Please design the lower side member of a machine base's side wing. Take x from its inner end, y inward from its outer side, z up from its underside.

The inner end is welded to a 100 mm square tube with the same underside. The member runs to x = 787, where a 100 mm square post stands on it, centred at x = 737. A cross tube of the same size butts against the inner side there. Its top must lie at z = 100.

A cover panel fits the outer side with M5 screws at x = 37 and 652, z = 40. An equipment tray lies on top with M5 screws at x = 87 and 607, y = 50. A levelling foot sits under x = 652, y = 50, screwed into a 15 mm plate that is welded to the underside; its M20 stud can rise 50 mm past the underside. Allow 5 kN at that foot when the floor is uneven.

The members serve both left and right sides of the wings. We need 400 a year, for indoor use.

The neighbours are 100 mm square tube, so the same section in S235, 787 mm long, gives flush faces for welding. It is sawn square, drilled in a jig and painted with the base.

The foot stands 85 mm from the post: 5 kN × 85 mm = 425 N m. A 6 mm wall gives a section modulus of about 62,000 mm³, so the stress stays under 10 MPa even beside the stud's hole. Strength does not set the wall. Six millimetres gives an M5 thread seven turns, so the panel and tray need no nuts inside a closed tube.

The panel's holes go through both side walls, so one piece serves left and right. The stud's hole is 24 mm, 2 mm clear all round, and only in the lower wall.

The model, in CadQuery:

```python
"""Wing sill. x runs from its inner end; y = 0 and z = 0 lie on the tube's axis, so its underside is at z = -50."""

import cadquery as cq

SHEET = 2
SKIRT = 110
CABINET_X = 315
SILL_SCREW_Z = 150
BAY_SCREW_X = (350, 965)
TUBE, WALL = 100, 6
SPINE_X = CABINET_X - SHEET - TUBE / 2
WING_X = 1050
ROOT, TIP = SPINE_X + TUBE / 2, WING_X + TUBE / 2   # a wing's two ends
LOW = SKIRT + TUBE / 2
WING_TRAY_X = (400, 920)


def box_bar(length, size, r):
    return cq.Workplane("YZ").rect(size, size).extrude(length).edges("|X").fillet(r)


bay_screws = (
    cq.Workplane("XZ")
    .pushPoints([(x - ROOT, SILL_SCREW_Z - LOW) for x in BAY_SCREW_X])
    .circle(5 / 2)
    .extrude(TUBE, both=True)
)
bottom_hole = cq.Workplane("XY").center(BAY_SCREW_X[1] - ROOT, 0).circle(24 / 2).extrude(-TUBE)
tray_screws = (
    cq.Workplane("XY")
    .pushPoints([(x - ROOT, 0) for x in WING_TRAY_X])
    .circle(5 / 2)
    .extrude(TUBE)
)

result = (
    box_bar(TIP - ROOT, TUBE, 2 * WALL)
    .cut(box_bar(TIP - ROOT, TUBE - 2 * WALL, WALL))
    .cut(bay_screws)
    .cut(bottom_hole)
    .cut(tray_screws)
)
```
